Design the main piece of a roller separator for a motor bearing. It spaces 13 rollers, 16 mm in diameter and 17 mm long, evenly on an 81 mm circle, the first on the X axis.

Heights are from its closed back, z = 0. The rollers lie from z = 4.5 to 21.5. A flat ring closes the other end at z = 21.65. Midway between rollers, on an 84 mm circle, 13 fasteners hold that ring. Each has an M1.6 foot that reaches 3.4 mm below z = 21.65, topped by a 90 degree cone 2 mm across at that height.

The piece must ride on the rollers alone, between a 91.5 mm bore outside and a 64.9 mm sleeve inside. With the sleeve out, no roller may sink more than 0.5 mm in it. It turns at 2,400 r/min in oil at up to 130 °C and carries no bearing load. Make 20,000 a year.

The piece slides on steel rollers in hot oil, which suits brass; CW617N also machines cleanly. A ring is turned and parted from tube, then faced, drilled, tapped and milled from its open end in one set-up, and tumbled.

The 13 round pockets are 16.3 mm across and 17.3 mm deep, 0.3 mm over the roller both ways. With the ring's bore at 73 mm, each pocket narrows to a 13.4 mm mouth, so a roller sinks only about 0.27 mm. The outside is 90.5 mm, 0.5 mm clear of the bore around it.

The bars are 3.1 mm wide at their narrowest. On the 84 mm circle they are wider and leave 1.1 mm of brass beside each thread. The thread is 4 mm deep, so the fastener's cone seats before its foot runs out. The holes are blind, and the 4.35 mm side ring keeps a plain back.

The model, in CadQuery:

```python
"""Cage comb. Side ring and bars; the round pockets keep the rollers from dropping inward. Origin on the smooth back."""

import cadquery as cq

ROLLERS = 13
PITCH_D = 81
ROLLER_D = 16
ROLLER_L = 17
CAGE_OUTSIDE = 90.5
CAGE_BORE = 73
CAGE_W = 26
CAGE_CHAMFER = 0.2
POCKET_PLAY = 0.3
POCKET_D = ROLLER_D + POCKET_PLAY
POCKET_L = ROLLER_L + POCKET_PLAY
SIDE_T = (CAGE_W - POCKET_L) / 2
COMB_H = SIDE_T + POCKET_L
RIVET_CIRCLE_D = 84  # outside the pitch circle, where the bars are wider
THREAD_D = 1.6
TAPPED_L, TAP_DRILL_D, TAP_DRILL_L = 4, 1.25, 5
SHANK_D = 2


def cage_ring(height):
    """Turned brass ring on z = 0, with the edges of that face broken."""
    return (
        cq.Workplane("XY")
        .circle(CAGE_OUTSIDE / 2)
        .circle(CAGE_BORE / 2)
        .extrude(height)
        .faces("<Z")
        .edges()
        .chamfer(CAGE_CHAMFER)
    )


pockets = (
    cq.Workplane("XY", origin=(0, 0, SIDE_T))
    .polarArray(PITCH_D / 2, 0, 360, ROLLERS)
    .circle(POCKET_D / 2)
    .extrude(POCKET_L)
)
comb = cage_ring(COMB_H).cut(pockets)

# tapped holes
comb = (
    comb.faces(">Z")
    .workplane(origin=(0, 0, COMB_H))
    .polarArray(RIVET_CIRCLE_D / 2, 180 / ROLLERS, 360, ROLLERS)
    .hole(TAP_DRILL_D, TAP_DRILL_L)
)
comb = (
    comb.faces(">Z")
    .workplane(origin=(0, 0, COMB_H))
    .polarArray(RIVET_CIRCLE_D / 2, 180 / ROLLERS, 360, ROLLERS)
    .cskHole(THREAD_D, SHANK_D, 90, TAPPED_L)
)

result = comb
```
